An underwater vehicle carries a thruster out from each side of its PVC hull on an arm; this one stands near the stern, and 80 are needed a year. Take the middle of its root as datum, x outward and y aft. The hull offers a flat 70.4 mm long and 42 mm high, with a 26 mm hole at y −8.8. The thruster's can is 50.8 mm in diameter; its axis is level, passes x 97.5, y 54, and runs forward and outward at 30° to the hull. From the can a 21.9 mm round stub with two O-rings points at the hull along y −8.8, from x 103.7 on its axis, close by the can, to 72.8, and an M10 threaded tube continues through the hull's wall. That tube pulls the can inward with 1.4 kN; its nut bears, through a 20 mm washer, on the arm's own end in the hull's hole, at x −10. The thruster pushes 33 N, and the sea presses with 3.0 MPa.

The joint to the hull must be tight and free of screws, so the arm is PVC too and is solvent-cemented. It is sawn and milled from solid: at 80 a year a mould never pays.

The section is 70 x 40 mm, which fills the hull's flat, and a 25.9 mm spigot 10 mm long centres it in the hull's hole and gives the tube's nut its seat. The outer end is cut parallel to the can, 16.5 mm from its axis. A saddle of 25.43 mm radius is milled into it, almost 9 mm deep, and keeps the can from turning on its stub.

The stub's bore is 22 mm. Its mouth is 23.5 mm with a short taper, so the O-rings pass the saddle's edge unsqueezed. At least 8 mm of wall stands above and below it. A 10.5 mm hole carries on for the threaded tube. Bending from 33 N is negligible in this section.

CAD program (CadQuery, mm):

```python
"""Aft arm."""

import math
import cadquery as cq

GLUE = 0.05  # bond line
CAN_R, CAN_L = 50.8 / 2, 89  # 2 inch tube
LEVEL_NIPPLE_Z = 52  # level cans
KNEE = 35.5
STUB_D = 22
STUB_END = 20
STUB_MOUTH_D, STUB_LEAD_IN, STUB_FLOOR, SADDLE_R = 23.5, (-2, -0.7), STUB_END + 1, CAN_R + 0.03  # the O-rings pass the saddle's edge unsqueezed
DRAW_HOLE = 10.5
DRAW_L = 100
ARM_W, ARM_H, ARM_EDGE, ARM_SEAT = 70, 40, 5, 81.5
ARM_SPIGOT_D, ARM_SPIGOT_L = 26, 10
AFT_Y, SADDLE_LIP = 417, 16.5
SIDE_X, AFT_CAN_Y, SPLAY = 179, 471, 30


def sin(degrees):
    return math.sin(math.radians(degrees))


def cos(degrees):
    return math.cos(math.radians(degrees))


# Where the can lies, seen from the middle of the arm's root.
can = cq.Plane(
    origin=(SIDE_X - ARM_SEAT, AFT_CAN_Y - AFT_Y, 0),
    xDir=(cos(SPLAY), sin(SPLAY), 0),
    normal=(sin(SPLAY), -cos(SPLAY), 0),
)
knee = can.toWorldCoords((-KNEE, 0, LEVEL_NIPPLE_Z))


def stub_socket():
    """The bore for a thruster's stub, its lead-in, and the draw tube's hole."""
    mouth, bore, far = STUB_MOUTH_D / 2, STUB_D / 2, DRAW_L + STUB_END
    outline = [(0, -KNEE), (mouth, -KNEE), (mouth, STUB_LEAD_IN[0]), (bore, STUB_LEAD_IN[1]), (bore, STUB_FLOOR), (DRAW_HOLE / 2, STUB_FLOOR), (DRAW_HOLE / 2, far), (0, far)]
    stub = cq.Plane(origin=(knee.x, knee.y, 0), xDir=(0, 1, 0), normal=(0, 0, 1))
    return cq.Workplane(stub).polyline(outline).close().revolve(360, (0, 0, 0), (0, 1, 0))


beyond_lip = (
    cq.Workplane(can)
    .center(-SADDLE_LIP, 0)
    .box(150, 2 * ARM_H, 4 * CAN_L, centered=(False, True, True))
)
saddle = cq.Workplane(can).circle(SADDLE_R).extrude(2 * CAN_L, both=True)
spigot = (
    cq.Workplane("YZ", origin=(0, knee.y, 0))
    .circle(ARM_SPIGOT_D / 2 - GLUE)
    .extrude(-ARM_SPIGOT_L)
    .faces("<X")
    .edges()
    .chamfer(0.8)
)

result = (
    cq.Workplane("YZ")
    .rect(ARM_W, ARM_H)
    .extrude(150)
    .edges("|X")
    .fillet(ARM_EDGE)
    .cut(beyond_lip)
    .cut(saddle)
    .union(spigot)
    .cut(stub_socket())
)
```
